Lamp light scattered in the water and in a clear dome gets into our camera lens from the side. Please design a shade for it.

Datum: the outer face of the camera housing's lid, on the lens axis. The lid has a 48 mm hole there and is 14 mm thick. The lens comes up through it and must not be touched. Its 40 mm barrel ends 11 mm in front of the face. The front glass is 32 mm across, with its edge 8 mm in front.

Rays up to 35 degrees outward from the glass's edge must stay clear. The dome's inside is a sphere of 156 mm radius about a point 100 mm behind the face and 28 mm below the lens axis; stay 10 mm off it. Nothing loads the part but its own weight. Dry air; ten a year.

How far forward it may reach comes from the view. With a front opening of 60 mm, 22 mm ahead of the lid, a ray from the glass's edge passes at atan((30 − 16) / (22 − 8)) = 45 degrees. That leaves 10 degrees spare and still cuts off light from farther round. The outer corner then lies √(122² + 63²) = 137 mm from the dome's centre, 19 mm inside the acrylic.

It is turned from hollow 6061 bar, since every feature is round. A 6 mm spigot of 47.94 mm drops into the lid's hole, centres the hood and gives glue a hold, so no screws are needed. The bore is 44 mm, which leaves the lens barrel 2 mm all round.

In front of the barrel the inside opens in two steps, to 52 and 60 mm, so that it has no long smooth wall to reflect light into the lens. The outside is a plain 70 mm.

The steps alone don't make it dark. Bare aluminium throws back more than half of the light, and the steps' sloping faces would catch light from the side and scatter some of it onto the glass. So the inside and front rim are painted matt black, which throws back about a twentieth. The spigot's outside and the face on the lid are masked, for the fit and the glue. A coat of 0.05 mm hardly narrows the 2 mm round the barrel. The paint hardens fully before the hood is fitted, so that its vapour doesn't settle on the lens.

The part in FreeCAD (millimetres):

```python
"""Lens hood."""

import FreeCAD as App
import Part
from FreeCAD import Vector


def turned(profile):
    """A body of revolution through (radius, z)."""
    points = [Vector(r, 0, z) for r, z in profile]
    wire = Part.makePolygon(points + points[:1])
    return Part.makeSolid(wire.revolve(Vector(0, 0, 0), Vector(0, 0, 1), 360))


# Inside and front rim are painted matt black; the spigot's outside and the face on the lid stay free of paint
LENS_HOLE_D = 48
HOOD_PROFILE = [(22, -6), (LENS_HOLE_D / 2 - 0.5, -6), (LENS_HOLE_D / 2 - 0.03, -5.5), (LENS_HOLE_D / 2 - 0.03, 0), (35, 0), (35, 21), (34, 22), (30, 22), (30, 18), (26, 16), (26, 12), (22, 10)]

result = turned(HOOD_PROFILE)
Part.show(result)
```
